A lift's balance spring stands partly below the machine's base, and its foot plate has to hang from the base's rear edge. Take the datum in the base's top face on that edge, level with the spring's axis, with y pointing rearward: the base is 15 mm thick, the spring pushes down with up to 38 N at x = 0, y = 44, and the foot plate is to be attached left of the spring at height −77. Parts of the lift move up and down at x = −29 and x = −10.5, joined by a strip at y = 21 to 23 that sweeps from height −56 to 12, and cams turn in front of y = −14; 60 legs a year are needed, for clean air at 20 to 25 °C.

The lift's moving strip rules out a straight bracket, so the leg goes over it: up from the base, rearward, and down to the foot plate. It is milled in one piece from 14 mm plate of 6061 and anodised. That thickness leaves 2 and 2.5 mm to the lift's parts on either side.

- **Bridge:** its underside is at height 16, 4 mm above the strip's highest point.
- **Hook:** the foot stands on the last 12 mm of the base, and a lip reaches down its rear edge. The lip takes the spring's tipping load and keeps the leg from turning, so one M5 screw is enough. A relief in the corner clears the base's edge.
- **Hanging part:** it is 12 × 14 mm and 20 mm beside the spring's axis. Bending gives 38 × 20 / (12 × 14² / 6) = 2 MPa, so the room sets the sizes.

An M5 thread in the lower end holds the foot plate.

The model, in build123d:

```python
"""Spring leg. The brief's datum is at x = -53, y = 104, z = 0 here; the axes point the same way."""

from collections import namedtuple
from build123d import *

UP = (0, 0, 1)
DOWN = (0, 0, -1)
RIGHT = (1, 0, 0)
BACK = (0, 1, 0)
CUT = Mode.SUBTRACT
Screws = namedtuple("Screws", "standard d length way seats sunk washer split", defaults=[0, False, 0])
CAP = "ISO4762"
FLAT = "ISO10642"
PITCH = {2: 0.4, 2.5: 0.45, 3: 0.5, 4: 0.7, 5: 0.8, 6: 1}
CLEARANCE = {2: 2.4, 2.5: 2.9, 3: 3.4, 4: 4.5, 5: 5.5, 6: 6.6}
COUNTERBORE = {2.5: 5, 3: 6.5, 4: 8, 5: 9.5, 6: 11}
MILL_RADIUS = 3.5
BASE_TOP = 85
BASE_THICK = 15
BALANCE_Z = (-76, 111)
LEG_X, LEG_NOTCH, LEG_END = (-80, -66), 104, BALANCE_Z[0] - 1
LEG_OUTLINE = [(92, 0), (LEG_NOTCH, 0), (LEG_NOTCH, -BASE_THICK), (118, -BASE_THICK), (118, 16, 6.5), (142, 16, 6.5), (142, LEG_END), (154, LEG_END), (154, 32), (92, 32)]
LEG_TOP_SCREW = Screws(CAP, 5, 35, DOWN, [(-73, 98, 25)], 7)
SPRING_FOOT_SCREW = Screws(CAP, 5, 12, UP, [(-73, 148, 5.3 - BASE_TOP)], 5.3)


def outline(corners):
    """A polygon; a third number rounds that corner."""
    with BuildSketch() as sketch:
        with BuildLine():
            Polyline([c[:2] for c in corners], close=True)
        make_face()
        for x, y, radius in (c for c in corners if len(c) == 3):
            fillet(sketch.vertices().sort_by_distance((x, y, 0))[0], radius)
    return sketch.sketch


def prism(shape, span, axis="z", mode=Mode.ADD):
    """Extrudes corners or a sketch, drawn in (x, y), (x, z) or (y, z), over a span of the third axis."""
    plane, way = {"z": (Plane.XY, UP), "y": (Plane.XZ, BACK), "x": (Plane.YZ, RIGHT)}[axis]
    sketch = outline(shape) if isinstance(shape, list) else shape
    extrude(Pos(Vector(way) * span[0]) * (plane * sketch), span[1] - span[0], dir=way, mode=mode)


def rounds(starts, way, d, length, mode=Mode.ADD):
    with Locations(*[Plane(start, z_dir=way) for start in starts]):
        Cylinder(d / 2, length, align=(Align.CENTER, Align.CENTER, Align.MIN), mode=mode)


def drill(starts, way, d, depth):
    rounds(starts, way, d, depth, CUT)


def clear(*sets):
    """Clearance holes, with their counterbores or countersinks."""
    for s in sets:
        drill(s.seats, s.way, CLEARANCE[s.d], s.length)
        if s.sunk:
            drill(s.seats, -Vector(s.way), COUNTERBORE[s.d], s.sunk)
        if s.standard == FLAT:
            with Locations(*[Plane(seat, z_dir=s.way) for seat in s.seats]):
                Cone(1.12 * s.d, s.d / 2, 0.62 * s.d, align=(Align.CENTER, Align.CENTER, Align.MIN), mode=CUT)


def tap(*sets, through=0):
    """Tapped holes: the thread runs 1.5 pitches past the screw's tip, and the drill 3 more."""
    for s in sets:
        drill(s.seats, s.way, s.d, s.length + 1.5 * PITCH[s.d] + through)
        if not through:
            drill(s.seats, s.way, s.d - PITCH[s.d], s.length + 4.5 * PITCH[s.d])


with BuildPart() as p:
    prism(LEG_OUTLINE, LEG_X, "x")
    drill([(LEG_X[0], LEG_NOTCH, -MILL_RADIUS)], RIGHT, 2 * MILL_RADIUS, LEG_X[1] - LEG_X[0])  # clears the base's edge
    clear(LEG_TOP_SCREW)
    tap(SPRING_FOOT_SCREW)

result = p.part
```
